Design the left ear of a toy puppy for toddlers. It lights up from inside, and it is the first thing a child grabs. Heights are from the floor, distances out from the toy's middle plane.

- The head is a rounded shell that parts on an upright crosswise plane into face and rear half. The ear lies close against its side and may not hinder the face from sliding on from the front.
- The rear half offers two bosses for 2.6 mm tapping screws, driven from the front on that plane: 30 mm out and 122 mm up, and 24 mm out and 148 mm up. Openings 9.8 mm wide lead to them, with 2.2 mm of room ahead of the plane and 0.5 mm behind it.
- Lamp: 3 mm, with its leads entering the head through an opening about 134 mm up.
- No screw may show.
- Pull: 70 N in any direction.
- Quantity: 100,000 a year.

A soft, full shape gives little to bite and has room for the lamp, so the ear is a hollow pillow of translucent ABS. It is about 78 mm high and 29 mm deep, with a 2.2 mm wall that thins to about 1.6 mm at the front edge, some 135 mm up. Its rim follows the rear head 0.2 mm clear, except for a short stretch at the very back, about 117 mm up, where it is cut flat and stands nearly 2 mm off. Ahead of the parting plane it runs straight forward, so the face slides in under it. The rim is rounded 0.4 mm where it would otherwise run out thin.

Two tabs, 9 mm wide and 1.6 mm thick, reach through the head's openings to the bosses. The screws are hidden once the face is on. Straight tension is small, though the tabs don't share it evenly. A pull at the ear's crown, in line with the tabs, passes 4.9 mm below the lower screw and 31.6 mm below the upper one, so it puts 70 x 31.6 / 26.7 = 83 N on the lower tab. Over (9 - 2.9) x 1.6 mm that is 8.5 MPa. Bending fore and aft is what threatens the tabs, so a 45° gusset, 1.3 mm thick, braces each one. That load is to be proved by a pull test.

A post inside takes the lamp in a 3.1 mm bore, about 10 mm above the middle of the ear. The lamp is 0.1 mm loose there, so it is glued in. Its tip ends 2.5 mm under the surface, so the ear glows brightest at that spot. Two side pins in the mould form the screw holes.

CAD program (build123d, mm):

```python
"""Ear left. In the ear's own frame. Its rim follows the nape, and runs straight ahead of the seam so that the face slides in under it."""

import math
from functools import cache
from build123d import *

DRAFT = 0.7  # degrees, wherever no other is given
BODY_LUMPS = {
    "chest": (-34, 0, 42, 33, 35, 48, 33, 34, 2.3),
    "waist": (-4, 0, 40, 35, 37, 38, 39, 29, 2.6),
    "rump": (30, 0, 37, 49, 39, 41, 50, 29, 2.4),
    "neck": (-30, 0, 62, 34, 24, 32, 38, 19, 2.2),
}
HEAD_LUMPS = {
    "skull": (-48, 0, 136, 37, 42, 42, 34, 37, 2.1),
    "jowls": (-56, 0, 106, 30, 39, 46, 26, 28, 2),
    "lip": (-86, 8, 117, 12, 20, 12, 9, 7, 2.2),
    "bridge": (-83, 0, 123, 14, 20, 8, 8, 9, 2),
    "chin": (-79, 0, 89, 11, 20, 20, 16, 12, 2.1),
    "eyeball": (-73, 17, 133, 9, 20, 8, 10, 9, 2),
}
BODY_BLEND, HEAD_BLEND = 3.5, 1.6
BODY_HEART, HEAD_HEART_Z = (-8, 0, 47), 118
SEAM_X = -37  # parting of face and rear head; the neck's axis
EAR_REACH = (27, 28, 32, 40, 47, 46, 36, 24, 21, 27, 33, 34, 31, 30, 30, 28)  # from its crown to its rim, evenly round from the rear over the top
EAR_AT, EAR_LEAN, EAR_H, EAR_SKIRT, EAR_FULL, EAR_WALL = (-34, -30, 117), 12, 29, 0.5, 3, 2.2
EAR_RIM_R = 0.4  # where the rim lies along the head and would run out thin
EAR_FRAME = Location(EAR_AT, (90 - EAR_LEAN, 0, 0))
SCREWS = {2.6: (4.9, 2.16, 2.1, 2.9, 5.5), 2.2: (4.2, 1.83, 1.75, 2.4, 4.6)}
EAR_SCREWS, EAR_TAB_W, EAR_TAB_T, EAR_LAMP = [(-30, 122), (-24, 148)], 9, 1.7, (-0.5, 14, 22)  # (y, z) on the left; the lamp in the ear's frame
EAR_WEB_T, EAR_GUSSET_UP = 1.3, 9  # a gusset's thickness; it runs out on its tab this far above the screw
CUT = Mode.SUBTRACT
TOP, SIDE, END = Plane.XY, Plane.XZ, Plane.YZ  # sketch planes; depth runs along +z, -y and +x


def rect(u0, u1, v0, v1, r=0):
    return [(u0, v0, r), (u1, v0, r), (u1, v1, r), (u0, v1, r)]


def polar(r, degrees, about=(0, 0)):
    return about[0] + r * math.cos(math.radians(degrees)), about[1] + r * math.sin(math.radians(degrees))


def slope(depth, degrees=DRAFT):
    return abs(depth) * math.tan(math.radians(degrees))


def corners(points):
    """Each corner of (u, v, radius) points, with the ways to its two neighbours."""
    spots = [Vector(*p[:2]) for p in points]
    for k, (spot, p) in enumerate(zip(spots, points)):
        yield spot, (spots[k - 1] - spot).normalized(), (spots[(k + 1) % len(spots)] - spot).normalized(), p[2] if len(p) > 2 else 0


def grown(points, by):
    """The outline moved outward."""
    turn = math.copysign(1, sum(a[0] * b[1] - a[1] * b[0] for a, b in zip(points, [*points[1:], points[0]])))
    out = []
    for spot, back, on, r in corners(points):
        n0, n1 = Vector(-back.Y, back.X) * turn, Vector(on.Y, -on.X) * turn
        moved = spot + (n0 + n1) * (by / (1 + n0.dot(n1)))
        out.append((moved.X, moved.Y, r and max(r + math.copysign(1, turn * on.cross(back).Z) * by, 0.2)))
    return out


def outline(points, smooth=False):
    """A closed wire: a spline through the points, or lines with rounded corners."""
    if smooth:
        return Wire([Edge.make_spline([Vector(*p[:2]) for p in points], periodic=True, parameters=list(range(len(points) + 1)))])
    bends = []
    for spot, back, on, r in corners(points):
        half = math.radians(back.get_angle(on)) / 2
        leg = r / math.tan(half)
        bends.append((spot + back * leg, r and spot + (back + on).normalized() * (r / math.sin(half) - r), spot + on * leg))
    edges = []
    for (start, crest, end), following in zip(bends, [*bends[1:], bends[0]]):
        edges += [Edge.make_three_point_arc(start, crest, end)] if crest else []
        edges.append(Edge.make_line(end, following[0]))
    return Wire(edges)


def prism(plane, points, w0, w1, draft=DRAFT, smooth=False):
    """The outline at depth w0, drawn to w1 and narrowing by the draft."""
    if not draft:
        return Solid.extrude(Face(plane.offset(w0) * outline(points, smooth)), plane.z_dir * (w1 - w0))
    return Solid.make_loft([plane.offset(w0) * outline(points, smooth), plane.offset(w1) * outline(grown(points, -slope(w1 - w0, draft)), smooth)], ruled=True)


def post(plane, at, d, w0, w1, draft=DRAFT):
    """A round post or hole, d across at depth w0, narrowing by the draft toward w1."""
    foot = Plane(plane.from_local_coords((*at, w0)), x_dir=plane.x_dir, z_dir=plane.z_dir * math.copysign(1, w1 - w0))
    return Solid.make_cone(d / 2, d / 2 - slope(w1 - w0, draft), abs(w1 - w0), foot) if draft else Solid.make_cylinder(d / 2, abs(w1 - w0), foot)


def dome(points, crown, high, full, skirt=0, lean=0):
    """A pillow on a smooth outline, rising along z to its crown; it stands on the plane z = lean * v, and a drafted skirt runs on below."""
    levels = [(-skirt * k / 3, 1 + slope(skirt * k / 3, 1.5) / 20) for k in (3, 2, 1) if skirt]
    for degrees in range(0, 90, 8):
        c, s = polar(1, degrees)
        reach = (c ** full + s ** full) ** (-1 / full)
        levels.append((high * s * reach, c * reach * (1 - slope(high * s * reach, 1.5) / 20)))
    wires = []
    for z, size in levels:
        ring = [(crown[0] + (p[0] - crown[0]) * size, crown[1] + (p[1] - crown[1]) * size) for p in points]
        wires.append(Wire([Edge.make_spline([Vector(u, v, z + lean * v) for u, v in ring], periodic=True, parameters=list(range(len(ring) + 1)))]))
    return Solid.make_loft(wires)


def blended(lumps, blend, x, y, z, seam=None):
    """About how far a point lies outside the blended lumps. With a seam, they run straight back to it, so that both halves draw along x."""
    total = 0
    for cx, cy, cz, front, back, side, top, bottom, full in lumps.values():
        along = x - cx if seam is None else x - seam if x > seam else min(x - cx, 0)
        rest = abs(along / (back if along > 0 else front)) ** full + abs((z - cz) / (top if z > cz else bottom)) ** full
        for across in {cy, -cy}:
            total += math.exp((1 - (rest + abs((y - across) / side) ** full) ** (1 / full)) * min(front, side, top, bottom) / blend)
    return -blend * math.log(total) + slope(y if seam is None else x - seam, 1.2)


def in_body(x, y, z):
    return blended(BODY_LUMPS, BODY_BLEND, x, y, z)


def in_head(x, y, z):
    return blended(HEAD_LUMPS, HEAD_BLEND, x, y, z, SEAM_X)


def on_skin(inside, start, way):
    """Where a line from within meets the skin, and the skin's normal there."""
    near, far = 0, 100
    for _ in range(22):
        mid = (near + far) / 2
        near, far = (mid, far) if inside(*(s + mid * w for s, w in zip(start, way))) < 0 else (near, mid)
    spot = Vector(start) + Vector(way) * near
    return spot, Vector([inside(*(spot + step)) - inside(*(spot - step)) for step in (Vector(0.2, 0, 0), Vector(0, 0.2, 0), Vector(0, 0, 0.2))]).normalized()


@cache
def net(part):
    """Sections through a half shell, from pole to pole, as points and normals; and the plane of its rim."""
    inside, heart, pole, pull, long, rows, columns = {
        "body": (in_body, BODY_HEART, (1, 0, 0), (0, -1, 0), 1.5, 49, 31),
        "face": (in_head, (SEAM_X, 0, HEAD_HEART_Z), (0, 1, 0), (-1, 0, 0), 0.8, 61, 71),
        "nape": (in_head, (SEAM_X, 0, HEAD_HEART_Z), (0, 1, 0), (1, 0, 0), 0.8, 61, 31),
    }[part]
    rim, sections = Plane(heart, x_dir=pole, z_dir=pull), []
    for i in range(rows):
        along, out = polar(1, 1.5 + 177 * i / (rows - 1))
        ways = [(rim.from_local_coords((along * long, *polar(out, 180 * j / (columns - 1)))) - rim.origin).normalized() for j in range(columns)]
        sections.append([on_skin(inside, heart, tuple(way)) for way in ways])
    return sections, rim


def closed(sheet):
    """The solid between a half shell's surface and its flat rim and ends."""
    edges = sheet.edges().sort_by(SortBy.LENGTH)
    chords = [Edge.make_line(e @ 0, e @ 1) for e in edges[:2]]
    return Solid(Shell([sheet, Face(Wire([*edges[2:], *chords])), *[Face(Wire(pair)) for pair in zip(edges, chords)]])).fix()


@cache
def skin(part, depth=0):
    """The solid within one half of the skin, depth under its surface."""
    sections, rim = net(part)
    rows = [[rim.to_local_coords(spot - normal * depth) for spot, normal in section] for section in sections]
    for row in rows:
        row[0].Z = row[-1].Z = 0
    for row in (rows[0], rows[-1]):
        tilt = (row[-1].X - row[0].X) / (row[-1].Y - row[0].Y)
        for p in row:
            p.X = row[0].X + tilt * (p.Y - row[0].Y)
    return rim * closed(Face.make_surface_from_array_of_points(rows, tol=0.1, min_deg=3))


def parting_faces(form, plane):
    return [f for f in form.faces().filter_by(plane) if abs(plane.to_local_coords(f.center()).Z) < 0.01]


def rim_face(form, plane):
    """The flat face of a half that lies in its parting plane."""
    return max(parting_faces(form, plane), key=lambda f: f.area)


def clearance(plane, at, size, w0, w1):
    return post(plane, at, SCREWS[size][3], w0, w1, 0)


FACE_RIM, NAPE_RIM = (Plane((SEAM_X, 0, 0), x_dir=(0, way, 0), z_dir=(way, 0, 0)) for way in (-1, 1))


def ear_tab_plane(at):
    """The v of a tab in the ear's frame, and the w of its screw."""
    spot = (EAR_FRAME.inverse() * Pos(SEAM_X, *at)).position
    return spot.Y, spot.Z


@cache
def ear_form(depth):
    return dome([polar(r - depth, 360 * k / len(EAR_REACH)) for k, r in enumerate(EAR_REACH)], (0, 0), EAR_H - depth, EAR_FULL, 6 + depth)


def ear_gusset(u, v, foot):
    """Braces a tab's root fore and aft, at 45 degrees."""
    reach = EAR_H - foot
    web = prism(TOP, rect(u - reach, u + reach, v - EAR_WEB_T / 2, v + EAR_WEB_T / 2), EAR_H, foot, 0.55)
    return web & prism(SIDE, [(u, foot), (u + reach, EAR_H), (u - reach, EAR_H)], -v - EAR_WEB_T, -v + EAR_WEB_T, 0)


head, u = skin("nape", -0.2), SEAM_X - EAR_AT[0]
tabs = list(map(ear_tab_plane, EAR_SCREWS))
with BuildPart() as hollow:
    add(ear_form(EAR_WALL))
    add(post(TOP, EAR_LAMP[:2], 5.4, EAR_LAMP[2], EAR_H, -0.5), mode=CUT)  # holds the lamp
    add([ear_gusset(u - EAR_TAB_T / 2, v, w + EAR_GUSSET_UP) for v, w in tabs], mode=CUT)
with BuildPart() as ear:
    add(ear_form(0))
    add(hollow.part, mode=CUT)
    split(bisect_by=TOP.offset(-EAR_SKIRT))
    add(EAR_FRAME.inverse() * head, mode=CUT)
    add(EAR_FRAME.inverse() * Solid.extrude(rim_face(head, NAPE_RIM), (-40, 0, 0)), mode=CUT)
    fillet(ear.faces().sort_by(SortBy.AREA)[-1].edges().filter_by(lambda edge: 0 < (edge @ 0.5).Z < EAR_H * 2 / 3), EAR_RIM_R)
    for v, w in tabs:  # screwed to the nape
        add(prism(TOP, rect(u - EAR_TAB_T, u - 0.08, v - EAR_TAB_W / 2, v + EAR_TAB_W / 2), w - 4, EAR_H, -0.6) & ear_form(EAR_WALL / 2).fuse(post(TOP, (u, v), 14, -30, 0, 0)))
    add([clearance(END, at, 2.6, u - 3, u + 1) for at in tabs], mode=CUT)
    add(post(TOP, EAR_LAMP[:2], 3.1, EAR_LAMP[2], EAR_LAMP[2] + 4.5, 0), mode=CUT)

result = ear.part
```
